Between the gear and the motor of a robot joint we need a wall that holds the rotor's front bearing and lines the two units up.

Datum is the gear's rear face. The gear has a ground recess there, 88 mm across and 1.5 mm deep. Behind, the motor case starts at 3 mm, with a 76.06 mm bore. Twelve M4 screws on a 102 mm circle run through gear, this part and case into the housing, whose bore is 110 mm. The joint's peak of 150 Nm passes through that clamped stack.

The bearing is a 6805 (25 x 37 x 7 mm), front face at 2 mm. It must be fixed in both directions, since the gear's wave generator pushes either way with roughly 120 N. The motor's windings begin at 14 mm. Sixty a year, in a closed, greased joint.

Concentricity decides this part, so it is turned from 6061 with its seats referred to one axis, then drilled in a jig.

A nose of 87.98 mm, 1.2 mm long, centres it in the gear's recess without touching the floor. On the other side a 76.05 mm pilot, 2.5 mm long, centres the motor case with 0.01 mm of play. The gear thus locates the motor, and the housing's bore does not: the rim is 109.9 mm and stays clear.

The clamped disc is 3 mm thick. Twelve M4 screws at about 4 kN hold 12 x 4,000 x 0.15 x 0.051 = 370 Nm by friction, against 150 Nm.

The bearing sits in a 44 mm boss that ends 3.5 mm short of the windings. It goes in from the gear's side against a 1.5 mm shoulder, and a spiral ring in a 38 mm groove closes it in. Shoulder and ring take the thrust one way each. A pressed fit alone would have to hold it by friction in warm aluminium.

CAD program (CadQuery, mm):

```python
"""Large motor shield. Centred in the gear's own recess, it centres the motor case in turn. Its sealed bearing lies between a shoulder and a ring, and takes the wave generator's thrust both ways.
Z runs from the joint face toward the motor; the gear's rear face, from which the brief measures, lies at z = 34."""

import cadquery as cq

# heights run from the joint face toward the cap
screw = 4
gear_screws = 12
gear = 110  # strain wave unit of size 25
gear_circle = 102
gear_pilot = 88
gear_back = 34
shield_back = 37
stator = 76
bearing = (25, 28.8, 37, 7)  # 6805: bore, inner ring, outside, width
bearing_z = (36, 76)
circlip = (0.7, 1.5, 0.5)  # spiral retaining ring: thickness, radial wall, depth of the groove

SPIGOT_PLAY = 0.1
BOND = 0.06
PRESS = 0.01
LEAD_IN = 0.5
FIT, GROOVE_PLAY, SHIELD_SPIGOT = 0.02, 0.1, 2.5  # play of the nose in the gear's ground recess, and of the retaining ring; length of the motor case's pilot
SHIELD_NOSE = 1.2
CLEARANCE = {2.5: 2.9, 3: 3.4, 4: 4.5, 5: 5.5, 6: 6.6, 8: 9, 12: 13}

seat, top, r = (bearing[2] - PRESS) / 2, bearing_z[0] + bearing[3], (gear - SPIGOT_PLAY) / 2
nose, front = (gear_pilot - FIT) / 2, gear_back - SHIELD_NOSE
pilot, back = (stator + BOND - PRESS) / 2, shield_back + SHIELD_SPIGOT

# half section through (r, z) corners, with the chamfers drawn in
shield = (
    cq.Workplane("XZ")
    .polyline([
        (seat, front + 0.3), (seat + 0.3, front),
        (nose - 0.3, front), (nose, front + 0.3),
        (nose, gear_back),
        (r - LEAD_IN, gear_back), (r, gear_back + LEAD_IN),
        (r, shield_back - LEAD_IN), (r - LEAD_IN, shield_back),
        (pilot, shield_back),
        (pilot, back - LEAD_IN), (pilot - LEAD_IN, back),
        (seat + 3.5, back),
        (seat + 3.5, top + 1.5 - LEAD_IN), (seat + 3.5 - LEAD_IN, top + 1.5),
        (seat - 1.5, top + 1.5),
        (seat - 1.5, top),
        (seat, top),
    ])
    .close()
    .revolve(360, (0, 0, 0), (0, 1, 0))
)

# for the spiral ring in front of the bearing
front_groove = (
    cq.Workplane("XY", origin=(0, 0, bearing_z[0] - circlip[0]))
    .circle(bearing[2] / 2 + circlip[2])
    .circle(bearing[0] / 2)
    .extrude(circlip[0] + GROOVE_PLAY)
)

# the gear's screws straddle the x axis
holes = (
    cq.Workplane("XY", origin=(0, 0, gear_back))
    .polarArray(gear_circle / 2, 180 / gear_screws, 360, gear_screws)
    .circle(CLEARANCE[screw] / 2)
    .extrude(shield_back - gear_back)
)

result = shield.cut(front_groove).cut(holes)
```
